A latch is screwed to the edge of a sheet-metal oven door. This part lies inside that edge and gives the latch's screws a firm hold.

- Door edge: steel sheet, 1.5 mm thick, with two M5 screws 76 mm apart.
- Behind the sheet the screws reach 6.5 mm.
- A steel tube frame inside the door has its face 12 mm in front of the screws' line. The latch's pull must pass into this frame.
- Toward the oven, a liner's edge begins 7.7 mm behind the screws' line.
- A glass pane's edge lies 13.5 mm inside the sheet, and a 7 mm rubber block has to fit between the pane and this part.
- Load: the latch pulls the door shut with 200 N, acting 16.6 mm outside the sheet. The latch's foot tips about an edge 10.5 mm from the screws.
- Yearly quantity: 600.

The latch pulls well outside the door's edge, so it pries at its screws: 200 × 16.6 / 10.5 = 316 N, or 158 N each. The sheet alone would give an M5 thread less than two turns, 1.5 / 0.8.

A bar of mild steel, 6 mm thick, gives more than seven turns. It also leaves 7.5 mm to the glass, enough for the 7 mm block. A bar of 8 mm would leave only 5.5 mm.

It is sawn from 18 mm flat and stands with one long edge on the tube frame, where it is welded. So the pull goes into the frame and not into the thin sheet. The threads lie 12 mm from that edge and 6 mm from the other, which ends 1.7 mm short of the liner.

A length of 100 mm leaves 12 mm beyond each screw. Both holes are tapped right through, as the screws reach 0.5 mm past the bar. The bar is powder coated with the door, with plugs in its threads, as the powder would clog them.

The model, in build123d:

```python
"""Latch bar. It lies on the sheet at z = 0, with its +y edge on the tube frame; the screws' line is at y = -3."""

from build123d import *

DOOR_T = 1.5
DOOR_Y = 643
DOOR_SCREW_Y = 614.5
SEAT_H = 15
SEAT_Y = DOOR_Y - DOOR_T - SEAT_H
BAR_W = 18
BAR_T = 6
LATCH_BAR_L = 100
BAR_HOLE_Y = DOOR_SCREW_Y - SEAT_Y + BAR_W / 2
LATCH_SCREW_Z = 38
UP = (Align.CENTER, Align.CENTER, Align.MIN)
SIDES = (-1, 1)
length = LATCH_BAR_L
screws = [s * LATCH_SCREW_Z for s in SIDES]

with BuildPart() as bar:
    Box(length, BAR_W, BAR_T, align=UP)
    with Locations(*[(x, BAR_HOLE_Y) for x in screws]):
        Hole(5 / 2)  # tapped M5

result = bar.part
```
